In a gripper's head, one slim shaft drives two opposed racks from a wheel below. Heights count from the top of the upper bearing.

- Bearings: 4 × 8 × 3 mm, at -3 to 0 and -21.5 to -18.5; inner rings 5.4 mm outside. The shaft goes in from above and must slide through both.
- Driving wheel: 4.02 mm bore from -29.5 to -21.65, with a 1.5 mm cross pin at -27.5.
- Racks: module 0.5, 20°, 6 mm wide, middle at 14.5; tips 2.65 mm and reference lines 3.15 mm from the axis.
- Upper support: a bush of 2 mm bore, from 19.3 to 22.3. The opening round the pinion ends at 18.5.
- 0.21 N m must give 35 N at each rack. One rack alone may take 70 N.
- Up to 285 rpm, both ways, greased.
- 1,000 a year.

A torque of 0.21 N m shared by two racks at 35 N means a pitch radius of 3 mm: 12 teeth at module 0.5. So few teeth would be undercut, so the profile is shifted by 0.3, which also matches the racks' reference lines.

The teeth are 5.4 mm wide, inside the racks' 6 mm, with tips at 7.3 mm and roots at 5.05 mm diameter. The collars on either side are 4.9 mm, just below the roots, so the hob runs out freely. The lower collar also rests on the upper bearing's inner ring and carries the shaft.

Below it the journal is 3.98 mm, to slide through both bearings and into the wheel. The 1.5 mm cross hole sees 0.21 N m / 3.98 mm = 53 N at each side. The tip is 1.96 mm for the bush.

I turn it in 16MnCr5 against the tailstock, since it is 53.3 mm long and thin, then harden the teeth and grind journal and tip.

The part in CadQuery (millimetres):

```python
"""Pinion shaft. Its own heights count from its lower end, which lies 31 mm below the top of the upper bearing.

HOUSING_Z to SHAFT_Z count from the gripper's underside.
"""

from math import acos, cos, degrees, pi, radians, sin, tan
import cadquery as cq


def polar(radius, angle):
    return radius * cos(radians(angle)), radius * sin(radians(angle))


EDGE = 0.3
GAP = 0.5  # between what turns and what stands
BASE_H = 19.5
HOUSING_H = 61
CAP_H = 18
NECK_H = 4
MODULE, PRESSURE, BACKLASH = 0.5, 20, 0.04
PINION_TEETH = 12
PINION_SHIFT = 0.3
WHEEL_FACE = 3.5
PINION_FACE = 5.4
HUB_H = 4
CROSS_PIN = 1.5
SHAFT_D = 4
CHAMBER_H = 7
PILOT_DEPTH = 1.5
SLIP = 0.02
NUT_H = 3
SHAFT_JOURNAL = SHAFT_D - SLIP  # it slides through its bearings
COLLAR_D, TIP_D, TIP_PLAY, SHAFT_TAIL = 4.9, 2, 0.04, 1.5
BUSH_L = 3
BUSH_FLOOR = 0.8
TABLE_T = 2
TABLE_HUB_H = 2.5
RAIL_Z = 11.5
WINDOW_H = 15.5
HOUSING_Z = BASE_H
CAP_Z = HOUSING_Z + HOUSING_H
TABLE_Z = CAP_Z + CAP_H + NECK_H + GAP + TABLE_T
GUIDE_Z = TABLE_Z + RAIL_Z
CHAMBER_Z = CAP_Z + CHAMBER_H
WHEEL_Z = CHAMBER_Z - GAP - WHEEL_FACE
SPINDLE_Z = WHEEL_Z - NUT_H
FLANGE_Z = TABLE_Z - TABLE_T - TABLE_HUB_H + PILOT_DEPTH
SHAFT_WHEEL_Z = SPINDLE_Z - GAP - WHEEL_FACE
SHAFT_Z = SHAFT_WHEEL_Z - HUB_H - SHAFT_TAIL
COLLAR_FROM, PINION_FROM = FLANGE_Z - SHAFT_Z, GUIDE_Z - PINION_FACE / 2 - SHAFT_Z
BUSH_Z, TIP_FROM = WINDOW_H + BUSH_FLOOR, PINION_FROM + PINION_FACE + BUSH_FLOOR
SHAFT_L = TABLE_Z + BUSH_Z + BUSH_L - SHAFT_Z


def tip_radius(teeth, shift=0):
    return MODULE * (teeth / 2 + 1 + shift)


def tooth_gap(teeth, z, face, shift=0):
    """One gap of an involute gear, centred on +x."""
    pitch, alpha = MODULE * teeth / 2, radians(PRESSURE)
    base, root, rim = pitch * cos(alpha), pitch - (1.25 - shift) * MODULE, tip_radius(teeth, shift) + 0.05
    thick = MODULE * (pi / 2 + 2 * shift * tan(alpha)) - BACKLASH

    def half_gap(r):
        roll = acos(min(base / r, 1))
        return 180 / teeth - degrees(thick / 2 / pitch + tan(alpha) - alpha - tan(roll) + roll)

    start = max(base, root)
    radii = (start, (2 * start + rim) / 3, (start + 2 * rim) / 3, rim)
    lower = [polar(r, -half_gap(r)) for r in radii]
    upper = [polar(r, half_gap(r)) for r in reversed(radii)]

    gap = cq.Workplane("XY", origin=(0, 0, z)).moveTo(*polar(root, -half_gap(root)))
    if root < base:
        gap = gap.lineTo(*lower[0])
    gap = (
        gap.spline(lower[1:], includeCurrent=True)
        .threePointArc((rim, 0), upper[0])
        .spline(upper[1:], includeCurrent=True)
    )
    if root < base:
        gap = gap.lineTo(*polar(root, half_gap(root)))
    return gap.threePointArc((root, 0), polar(root, -half_gap(root))).close().extrude(face)


def shaft_outline():
    """Radius and height, from the tail over the pinion to the tip that runs in the bush."""
    journal, blank, tip = SHAFT_JOURNAL / 2, tip_radius(PINION_TEETH, PINION_SHIFT), (TIP_D - TIP_PLAY) / 2
    collar, pinion_to = COLLAR_D / 2, PINION_FROM + PINION_FACE
    return [(journal - EDGE, 0), (journal, EDGE), (journal, COLLAR_FROM), (collar, COLLAR_FROM), (collar, PINION_FROM),
            (blank, PINION_FROM), (blank, pinion_to), (collar, pinion_to), (collar, TIP_FROM), (tip, TIP_FROM),
            (tip, SHAFT_L - EDGE), (tip - EDGE, SHAFT_L)]


shaft = (
    cq.Workplane("XZ")
    .polyline([(0, 0), *shaft_outline(), (0, SHAFT_L)])
    .close()
    .revolve(360, (0, 0, 0), (0, 1, 0))
)

gap = tooth_gap(PINION_TEETH, PINION_FROM, PINION_FACE, PINION_SHIFT)
for i in range(PINION_TEETH):
    shaft = shaft.cut(gap.rotate((0, 0, 0), (0, 0, 1), (i + 0.5) * 360 / PINION_TEETH))

cross_hole = (
    cq.Workplane("YZ", origin=(-SHAFT_D / 2, 0, SHAFT_TAIL + HUB_H / 2))
    .circle(CROSS_PIN / 2)
    .extrude(SHAFT_D)
)
shaft = shaft.cut(cross_hole)

result = shaft
```
